A belt pulley must be locked to a motor's 42 k6 shaft end and come off again without a press. Counted from the pulley's front face, its bore lies from 15 to 37 mm deep at the bottom of a 92 mm recess, narrows at 1:16 on diameter and would measure 55.6 mm at a depth of 11 mm; the wall round it has three M6 threads on a 68 mm circle, 120 degrees apart. The shaft's 12 mm wide key stands 3 mm proud and begins 4 mm deep, torque peaks at 230 N·m in both directions, and 2,000 are made a year.

A slit cone grips shaft and pulley together. It is turned from C45, broached for the key, then drilled, tapped and slit on the mill.

The barrel matches the 1:16 taper and ends at 33 mm, inside the pulley's wall. The flange, 81 × 11 mm, fits the recess and stays 4 mm short of its floor, so the bolts can draw the cone in. One 1 mm slit lets the bore close to 41.96 mm. It lies opposite the keyway, which is 12.04 mm wide and leaves 2.1 mm of wall at its corners at the thin end.

Three M6 bolts at about 9 kN each press the cone with 27/(0.12 + 0.031) = 179 kN. At a friction of 0.12 and the bore's 21 mm radius this holds 450 N·m, about twice the peak; the key is there if the grip slips.

Three tapped holes between the bolt holes take the same bolts to jack the bushing out.

CAD program (OpenSCAD, mm):

```openscad
// Taper bushing.

$fn = 192;
eps = 0.01;

CLEAR = 6.6;  // M6
END_D = 42;
KEY = [12, 8, 80];
KEYWAY_OVER = 3.3;
KEYWAY_W = KEY[0] + 0.04;  // in the bushing
BUSH_D = 81;
BUSH_T = 11;
BUSH_L = 33;
BARREL_D = 55.6;
TAPER = 1 / 16;
SLIT = 1;
BOLT_R = 34;
BOLTS = [60, 180, 300];
JACKS = [0, 120, 240];

function polar(radius, angle) = [radius * cos(angle), radius * sin(angle)];

// The taper's radius at z behind the front of bushing and pulley.
function barrel_r(z) = (BARREL_D - (z - BUSH_T) * TAPER) / 2;

BUSH_OUTSIDE = [
    [barrel_r(BUSH_L) - 0.8, BUSH_L],
    [barrel_r(BUSH_L - 0.8), BUSH_L - 0.8],
    [barrel_r(BUSH_T), BUSH_T],
    [BUSH_D / 2, BUSH_T],
    [BUSH_D / 2, 0.6],
    [BUSH_D / 2 - 0.6, 0]
];
BUSH_INSIDE = [  // as its bolts draw it shut
    [END_D / 2 - 0.02, 0],
    [END_D / 2 - 0.02, BUSH_L - 0.8],
    [END_D / 2 + 0.8, BUSH_L]
];

module cutouts() {
    translate([-KEYWAY_W / 2, -(END_D / 2 + KEYWAY_OVER)])
        square([KEYWAY_W, END_D / 2 + KEYWAY_OVER]);
    translate([-SLIT / 2, 0])
        square([SLIT, BUSH_D]);
    for (a = BOLTS)
        translate(polar(BOLT_R, a))
            circle(d = CLEAR);
    for (a = JACKS)
        translate(polar(BOLT_R, a))
            circle(r = 3);
}

module bushing() {
    difference() {
        rotate_extrude()
            polygon(concat(BUSH_OUTSIDE, BUSH_INSIDE));
        translate([0, 0, -eps])
            linear_extrude(height = BUSH_L + 2 * eps)
                cutouts();
    }
}

bushing();
```
